A toy astronaut's left arm is a rigid hollow limb in two halves, from shoulder ball to fingertips. This is the half away from the body; 100,000 are needed a year. From the ball's centre, measure down the arm and outward. The other half carries the shoulder joint. At the seam the ball is 29.4 mm across and the upper arm 14 mm.

The seam is flat at -0.2 as far as 6 mm down, bends out to 7.6 mm at 28 down, and returns to 0.3 at 78, where the hand is turned in by 15 degrees. Two 2.6 × 8 screws come from the other half, at 0 and 37.5 mm down, and reach 6.4 mm past its seats, which lie at -2 and +7.1. It also has a 2.55 mm hole, 2.7 deep, at 69.5 down, its mouth set back 0.7 mm from the seam. The arm may reach 90 mm down and 25 out. The toy test pulls the fingers outward with 90 N.

The pull at the fingertips decides the fastening. The halves would pivot at the ball's upper edge, 14.7 mm above its centre. With 90 N at 93 mm, and screws at 15 and 52 mm from that edge, the lower screw takes about 150 N. Short of the point, its thread holds on a cylinder of 2.6 × 4.3 mm, 35 mm², so the ABS sees about 4 MPa in shear.

Each screw has a boss of 5.2 mm with a 2.2 mm pilot hole. The fingers reach far beyond the lower screw, so a 2.4 mm peg at 69.5 mm keeps them in line with the other half.

I mould the shell in ABS with a 1.5 mm wall. Ball, cuff, thumb and three fingers are all widest at the seam, so the half leaves its mould straight, without slides. The fingers taper and curl toward the palm, and shallow grooves mark the knuckles.

The part in CadQuery (millimetres):

```python
"""Left arm outer. From the ball's centre, x runs down the arm and z outward; the thumb points to -y."""

from math import asin, cos, degrees, hypot, pi, radians, sin, sqrt, tan
import cadquery as cq

DRAFT = 0.6
PILOT_D = 2.2
BOSS_D = 5.4
BALL_R, BALL_FLAT, BALL_FLAT_R, ARM_WALL = 14.7, 10.3, 12, 1.5
UPPER_ARM_D, ARM_KINK, ARM_BOW, ELBOW_U, ELBOW_W = 14, 6, 1.2, 28, 7.8
HAND = [(ELBOW_U, ELBOW_W, 0), (33, 8.2, 6), (40, 8.1, 14), (48, 7.4, 15), (58, 5.4, 15), (68, 3.2, 15), (78, 0.5, 15), (92, -3.6, 15)]
CUFF = [(27.2, 5, 5, 5), (28.2, 8, 6.8, 8.6), (29.8, 9.9, 8, 10.3), (32.5, 11, 9.4, 10.8), (36.5, 12, 10.4, 10.7), (45.5, 15, 10.7, 9.7), (52, 16.4, 11.5, 9.8), (55.4, 15.2, 11.6, 9), (57.8, 13.4, 11, 5.6),
        (59.4, 11.4, 9, 3.8), (60.2, 8, 4.6, 3.2)]
CUFF_FULLNESS = 2.3
FINGERS = [((50, 9.4), 6, 22, 5.8, 6.9, 6), ((50, 0), 0, 28.2, 5.8, 7.8, 6), ((50, -9.4), -8, 25, 5.8, 6.9, 6)]
THUMB = ((41.8, 8), 68, 22.5, 5.9, 6.2, 5.4)
FINGER_TIP, THUMB_TIP = (8, 13, 6), (11, 15, 6.5)  # the lengths over which a digit tapers at its sides, its back and its pad
KNUCKLE, KNUCKLE_WIDTH, KNUCKLE_DEPTH = 11.5, 1, 0.3  # a groove, measured from the tip
CUFF_SCREW_U, FINGER_PEG_U, ARM_SEAM = 37.5, 69.5, 0.2
Y = cq.Vector(0, 1, 0)
Z = cq.Vector(0, 0, 1)


def rod(start, length, d, draft):
    """A pin or hole of diameter d at start, which narrows along z by the draft."""
    return cq.Workplane(obj=cq.Solid.makeCone(d / 2, d / 2 - length * tan(radians(draft)), length, start, Z))


def blend(rows, count):
    """Rows at even steps on curves that pass through the given rows and never overshoot them."""
    steps = [hypot(b[0] - a[0], max(abs(v - u) for u, v in zip(a[1:], b[1:]))) for a, b in zip(rows, rows[1:])]
    rates = [[(v - u) / h for u, v in zip(a, b)] for a, b, h in zip(rows, rows[1:], steps)]
    slopes = [rates[0], *([2 * p * q / (p + q) if p * q > 0 else 0 for p, q in zip(a, b)] for a, b in zip(rates, rates[1:])), rates[-1]]
    run, out = [0], []
    for h in steps:
        run.append(run[-1] + h)
    for i in range(count):
        s = run[-1] * i / (count - 1)
        k = min(sum(r <= s for r in run), len(steps)) - 1
        t, h = (s - run[k]) / steps[k], steps[k]
        out.append([(1 + 2 * t) * (1 - t) ** 2 * a + t * (1 - t) ** 2 * h * p + t * t * (3 - 2 * t) * b + t * t * (t - 1) * h * q for a, b, p, q in zip(rows[k], rows[k + 1], slopes[k], slopes[k + 1])])
    return out


def row_at(rows, station):
    """The sizes at a station between rows; beyond the ends they run straight on."""
    k = min(max(sum(r[0] <= station for r in rows), 1), len(rows) - 1)
    a, b = rows[k - 1], rows[k]
    return [u + (v - u) * (station - a[0]) / (b[0] - a[0]) for u, v in zip(a, b)]


def offset_rows(rows, offset, count, span):
    """Rows of the surface that lies offset outside the given one (inside, if negative), as a rolling ball finds it."""
    fine = blend(rows, 200)
    first, last = span
    turns = [radians(a) for a in range(-84, 85, 4)]
    pick, out = max if offset > 0 else min, []
    for k in range(121):
        station = first + (last - first) * k / 120
        near = [(row_at(fine, station + offset * sin(t)), offset * cos(t)) for t in turns]
        out.append([station, *(pick(row[i] + grow for row, grow in near) for i in range(1, len(rows[0])))])
    return blend(out, count)


def oval(place, fullness=2.0, steps=24):
    """A closed curve through place(a, b), where a and b run round from -1 to 1. Fullness 2 is an ellipse."""
    turns = [(sin(2 * pi * k / steps), -cos(2 * pi * k / steps)) for k in range(steps)]
    reach = [(abs(a) ** fullness + abs(b) ** fullness) ** (-1 / fullness) for a, b in turns]
    points = [place(a * r, b * r) for (a, b), r in zip(turns, reach)]
    return cq.Wire.assembleEdges([cq.Edge.makeSpline(points, periodic=True, parameters=list(range(steps + 1)))])


KINK, ELBOW = cq.Vector(ARM_KINK, 0, 0), cq.Vector(ELBOW_U, 0, ELBOW_W)
BOW = (KINK + ELBOW) * 0.5 + (ELBOW - KINK).normalized().cross(Y) * ARM_BOW


def upper_arm(d, past):
    """A bowed tube from inside the ball to past the elbow."""
    path = cq.Edge.makeThreePointArc(KINK, BOW, ELBOW)
    way, bend = path.tangentAt(0), path.radius()
    return (
        cq.Workplane(cq.Plane(KINK, Y.cross(way), way))
        .circle(d / 2)
        .revolve(degrees((path.Length() + past) / bend), (bend, 0), (bend, 1))
    )


HAND_ROWS = blend(HAND, 200)


def on_hand(u, v):
    """The point of the hand's seam."""
    _, w, turn = row_at(HAND_ROWS, u)
    return cq.Vector(u, v, w - v * tan(radians(turn)))


def limb(root, heading, rows, fullness=2.0, ruled=False):
    """A body on the hand's seam, through rows of length, half width and two heights. Its sections stand along the mould's pull, so that it is widest at the seam."""
    c, s = cos(radians(heading)), sin(radians(heading))
    wires = [oval(lambda a, b: on_hand(root[0] + along * c - wide * a * s, root[1] + along * s + wide * a * c) + Z * (b * (back if b > 0 else palm)), fullness) for along, wide, back, palm in rows]
    return cq.Workplane(obj=cq.Solid.makeLoft(wires, ruled))


def digit(root, heading, length, wide, back, palm, tapers, offset, knuckle=False):
    """A finger or thumb, offset outward. Its back tapers longest, so that it curls toward the palm."""
    end = length + offset

    def row(short, sunk=0.0):
        return [end - short, *((size + offset) * sqrt(1 - max(1 - short / (taper + offset), 0) ** 2) - sunk for size, taper in zip((wide, back, palm), tapers))]

    first = KNUCKLE - KNUCKLE_WIDTH / 2 if knuckle else end
    tip = limb(root, heading, blend([row(0.02 + (first - 0.02) * (1 - sin(pi / 2 * k / 40))) for k in range(41)], 20))
    if not knuckle:
        return tip
    last = first + KNUCKLE_WIDTH
    stem = limb(root, heading, [row(end + (last - end) * k / 5) for k in range(6)])
    groove = limb(root, heading, [row(last), row(KNUCKLE, KNUCKLE_DEPTH), row(first)], ruled=True)
    return stem.union(groove).union(tip)


def arm_body(offset):
    """The whole arm from ball to fingertips, offset outward."""
    r, flat = BALL_R + offset, BALL_FLAT + offset
    barrel = (BALL_FLAT ** 2 + (BALL_R - BALL_FLAT_R) ** 2) / (2 * (BALL_R - BALL_FLAT_R)) + offset
    turn = asin(flat / barrel)
    rows = offset_rows(CUFF, offset, 20, (CUFF[0][0] - offset * 1.2, CUFF[-1][0] + offset * 1.2)) if offset else blend(CUFF, 26)
    arm = (
        cq.Workplane("XZ")
        .moveTo(0, r)
        .threePointArc((-r * sqrt(0.5), r * sqrt(0.5)), (-r, 0))
        .threePointArc((barrel - r - barrel * cos(turn / 2), -barrel * sin(turn / 2)), (barrel - r - barrel * cos(turn), -flat))
        .lineTo(0, -flat)
        .close()
        .revolve(360, (0, 0), (0, 1))
        .union(upper_arm(UPPER_ARM_D + 2 * offset, 4))
        .union(limb((0, 0), 0, rows, CUFF_FULLNESS))
    )
    for finger in FINGERS:
        arm = arm.union(digit(*finger, FINGER_TIP, offset, knuckle=not offset))
    return arm.union(digit(*THUMB, THUMB_TIP, offset))


def inner_side():
    """All that lies on the torso's side of the arm's seam."""
    half_width, floor = 45, -60
    side = (
        cq.Workplane("XZ")
        .moveTo(ELBOW_U, ELBOW_W)
        .threePointArc((BOW.x, BOW.z), (ARM_KINK, 0))
        .lineTo(-60, 0)
        .lineTo(-60, floor)
        .lineTo(ELBOW_U, floor)
        .close()
        .extrude(half_width, both=True)
    )
    stations = [ELBOW_U + (HAND[-1][0] - ELBOW_U) * k / 31 for k in range(32)]
    sections = [
        cq.Wire.makePolygon([on_hand(u, -half_width), on_hand(u, half_width), cq.Vector(u, half_width, floor), cq.Vector(u, -half_width, floor)], close=True)
        for u in stations
    ]
    return side.union(cq.Workplane(obj=cq.Solid.makeLoft(sections))).translate((0, 0, -ARM_SEAM))


ARM_SCREW_FEET = [cq.Vector(0, 0, -2), on_hand(CUFF_SCREW_U, 0) - Z]
ARM_PEGS = [on_hand(FINGER_PEG_U, 0)]


def make_right_arm_outer():
    arm = arm_body(0).cut(arm_body(-ARM_WALL)).cut(inner_side())
    within = arm_body(-0.7)
    for foot in ARM_SCREW_FEET:
        arm = arm.union(rod(foot, 20, BOSS_D - 0.2, -DRAFT).intersect(within))
    for at in ARM_PEGS:
        arm = arm.union(rod(at - Z * 2.8, 12, 2.4, -DRAFT).intersect(within))
    # The cored holes in which the screws form their threads
    for foot, depth in zip(ARM_SCREW_FEET, (BALL_R, 8.4)):
        arm = arm.cut(rod(foot, depth, PILOT_D, DRAFT))
    return arm


result = make_right_arm_outer().mirror("XZ")
```
